At the front of the right thigh, an exoskeleton's strut ends in a horizontal tube that points at the leg's midline. This part sits on that end and lets the thigh pad slide up and down. Distances are from the tube's axis and its end.

- Tube: 16 mm outside, 14.4 mm bore, with a 3 mm cross pin 8.8 mm from its end, fore and aft.
- Two half covers round the tube end just short of it, 20 × 19 mm with 6 mm corners, the longer side leaning 51° forward from vertical. Their ends must be held together.
- Pad: its bearing runs on an upright shaft of 3 × 50 mm, which is 6 mm behind the axis and 11.7 mm beyond the tube's end. The ball is 6 mm long with a 1 mm washer at each end of its way. It rests 5 mm below the axis and rises 36 mm.
- The pad's eye, of 7.5 mm radius, comes from behind and must swing freely.
- Peak forces: 37 N fore and aft, 26 N sideways.
- 20 a year.

The sliding length is 36 + 6 + 2 = 44 mm. With a 3 mm jaw at each end, that uses the shaft's full 50 mm. So the guide is a bracket, open toward the thigh, whose shaft closes it. Its spine stays 0.8 mm clear of the pad's eye.

The upper jaw stands about 25 mm above the neck. If the spine alone took 37 N there, its section of 6 × 3 mm would see 37 × 25 / 9 = 103 MPa, and 26 N sideways would add 26 × 25 / 18 = 36 MPa. 7075 bears that with a slim shape, and at 20 a year I mill it from solid in two set-ups, and drill the holes for the shaft and the cross pin in two more.

Toward the strut, a hollow plug of 14.2 mm diameter reaches 15 mm into the tube, with 0.1 mm round it for epoxy and a 3.1 mm hole for the cross pin. Round its root a cup, 2.5 mm deep with a 0.8 mm wall, takes the covers' ends with 0.2 mm of play, so they need no screw there. The shaft is bonded into 3.05 mm holes.

The model, in FreeCAD:

```python
"""Right pad guide, the mirror image of the left one.

x points up, and y backward on the left guide and forward on the right one, both from the tube's axis; z points along it toward the leg's midline.
z = 0 is the tip's face, which is the outside of the cup's floor, 1.2 mm beyond the tube's end.
"""

import math
import FreeCAD as App
import Part
from FreeCAD import Vector

HIP_Y = 222.5                   # output bearing's face of the drive at the hip, from the middle of the body
PIVOT_AHEAD, PIVOT_DROP = 91, 322
THIGH_Y = 122                   # middle of the thigh from the middle of the body
SLIDE = 36
PLATE_Z = 3.5
ARM_T = 3
KNUCKLE_T = 12
ARM_TOP = PLATE_Z + ARM_T
HINGE_Z = ARM_TOP - KNUCKLE_T / 2
STRUT_TOP = 63
INNER_CORNER = 2.2
STRUT_D = 16
STRUT_WALL = 0.8
BOND = 0.2
CROSS_PIN_HOLE = 3.1
LEAD_IN = 0.4
PRINT_PLAY = 0.2
STRUT_Y = HIP_Y + HINGE_Z
GUIDE_MID, GUIDE_W, GUIDE_BAR = 10.5, 6, 3          # the loop's middle from the tip's face, its width, and its bars
TIP_Y = THIGH_Y + GUIDE_MID
CUP_T, CUP_WALL, CUP_H = 1.2, 0.8, 2.5              # the guide's cup holds the ends of the shells together
PIVOT_D, PIVOT_BACK, EYE_DROP = 3, 6, 5             # the pin lies so far behind the tip's axis, and the eye rests so far below it
EYE_R = 7.5
PIVOT_BALL_W = 6
PIVOT_WASHER_T = 1
PIVOT_L = SLIDE + PIVOT_BALL_W + 2 * (PIVOT_WASHER_T + GUIDE_BAR)
PIVOT_FOOT = -EYE_DROP - PIVOT_BALL_W / 2 - PIVOT_WASHER_T - GUIDE_BAR
PLUG_D = STRUT_D - 2 * STRUT_WALL - BOND
PLUG_BORE = 12
PLUG_L = 15
STRUT_T = 19
STRUT_W = 10 + 10               # front and rear of the shells at the tip
STRUT_CORNER = 6
TIP_PIN = 10
STRUT_PATH = [(0, -STRUT_Y, -STRUT_TOP), (0, -STRUT_Y, -92), (-9, -STRUT_Y, -237), (-PIVOT_AHEAD, -195, -PIVOT_DROP), (-PIVOT_AHEAD, -TIP_Y - CUP_T, -PIVOT_DROP)]


def across_tip():
    """The way across the strut's tube at its tip, carried along from its upper end through the bends."""
    points = [Vector(*point) for point in STRUT_PATH]
    ways = [(b - a).normalize() for a, b in zip(points, points[1:])]
    across = Vector(-1, 0, 0)
    for way, after in zip(ways, ways[1:]):
        across = App.Rotation(way, after).multVec(across)
    return across


def upright_edges(shape, height, y=None):
    """The edges along z over the full height, all of them or those at y."""
    return [e for e in shape.Edges
            if e.BoundBox.ZLength > height / 2 and (y is None or abs(e.CenterOfMass.y - y) < 0.01)]


GLUE = 0.05


def cup_block(foot, height, wall=CUP_WALL):
    """The left guide's cup, as a solid block."""
    grow = PRINT_PLAY + wall
    width, depth = STRUT_W + 2 * grow, STRUT_T + 2 * grow
    block = Part.makeBox(width, depth, height, Vector(-width / 2, -depth / 2, foot))
    block = block.makeFillet(STRUT_CORNER + grow, upright_edges(block, height))
    across = across_tip()
    return block.rotated(Vector(0, 0, 0), Vector(0, 0, 1), math.degrees(math.atan2(across.x, across.z)))


def guide_loop(foot, height):
    back, nose = PIVOT_BACK - EYE_R - 0.8, PIVOT_BACK + GUIDE_W / 2
    jaw = [(0, back - GUIDE_BAR), (0, nose), (GUIDE_BAR, nose), (GUIDE_BAR, back)]
    points = [Vector(PIVOT_FOOT + PIVOT_L - x, y, foot) for x, y in jaw]
    points += [Vector(PIVOT_FOOT + x, y, foot) for x, y in jaw[::-1]]
    loop = Part.Face(Part.makePolygon(points + points[:1])).extrude(Vector(0, 0, height))
    loop = loop.makeFillet(INNER_CORNER, upright_edges(loop, height, back))
    loop = loop.makeFillet(GUIDE_BAR + 1, upright_edges(loop, height, back - GUIDE_BAR))
    return loop.makeFillet(0.8, upright_edges(loop, height, nose))


def hollow_plug():
    """A hollow plug for the strut's tube."""
    end = -CUP_T - PLUG_L
    plug = Part.makeCylinder(PLUG_D / 2, PLUG_L, Vector(0, 0, end))
    plug = plug.makeChamfer(LEAD_IN, [e for e in plug.Edges if abs(e.CenterOfMass.z - end) < 0.01])
    return plug.cut(Part.makeCylinder(PLUG_BORE / 2, PLUG_L, Vector(0, 0, end)))


def make_left_pad_guide():
    loop_foot = GUIDE_MID - GUIDE_W / 2
    neck = guide_loop(0, loop_foot).common(cup_block(0, loop_foot))
    loop = guide_loop(loop_foot, GUIDE_W)
    cup = cup_block(-CUP_T - CUP_H, CUP_T + CUP_H).cut(cup_block(-CUP_T - CUP_H, CUP_H, 0))
    guide = cup.multiFuse([neck, loop, hollow_plug()]).removeSplitter()
    pivot_hole = Part.makeCylinder((PIVOT_D + GLUE) / 2, 2 * PIVOT_L, Vector(-PIVOT_L, PIVOT_BACK, GUIDE_MID), Vector(1, 0, 0))
    pin_hole = Part.makeCylinder(CROSS_PIN_HOLE / 2, 2 * PLUG_D, Vector(0, -PLUG_D, -TIP_PIN), Vector(0, 1, 0))
    return guide.cut(pivot_hole).cut(pin_hole)


piece = make_left_pad_guide()

result = piece.mirror(Vector(0, 0, 0), Vector(0, 1, 0))
Part.show(result)
```
